A desk robot's antenna is a light coil spring, and its cut upper end needs a finish that fingers can touch. The spring is 4.5 mm outside and 3.9 mm inside, of 0.3 mm wire, and its last two turns lie almost closed over 0.7 mm. The piece must stay on when the antenna is flicked, and be light enough not to make the spring sag: 1 g at most. It is used indoors, unpainted. The yearly need is 200.

The wire's end has to disappear, so the tip sits on the coil with a shoulder of the same 4.5 mm diameter. A spigot 3.7 mm across and 1.2 mm long reaches down inside, past the closed turns. It leaves 0.1 mm all round for epoxy, and a 0.3 mm chamfer helps it in.

Above the shoulder the tip widens as a cone to 7.2 mm and ends in a straight rim 0.5 mm high, so there is no knife edge. The head is only 1.9 mm high. In stainless 303 the volume of about 71 mm³ weighs 0.6 g, within the limit. Every surface is round about one axis, so it is turned complete from bar in one setting, then tumbled.

The model, in CadQuery:

```python
"""Antenna tip."""

import cadquery as cq

LEAD_IN = 0.3
WIRE_D = 0.3
COIL_D = 4.5
BOND_GAP = 0.1
TIP_D, TIP_RIM, TIP_H = 7.2, 0.5, 1.9
TIP_SPIGOT_H = 1.2  # set in the top coils with epoxy


def turned(profile):
    """A round piece from its half section (radius, height), revolved about Z."""
    return cq.Workplane("XZ").polyline(profile).close().revolve(360, (0, 0, 0), (0, 1, 0))


def tip_profile():
    r = COIL_D / 2 - WIRE_D - BOND_GAP
    return [(0, -TIP_SPIGOT_H), (r - LEAD_IN, -TIP_SPIGOT_H), (r, LEAD_IN - TIP_SPIGOT_H), (r, 0), (COIL_D / 2, 0),
            (TIP_D / 2, TIP_H - TIP_RIM), (TIP_D / 2, TIP_H), (0, TIP_H)]


result = turned(tip_profile())
```
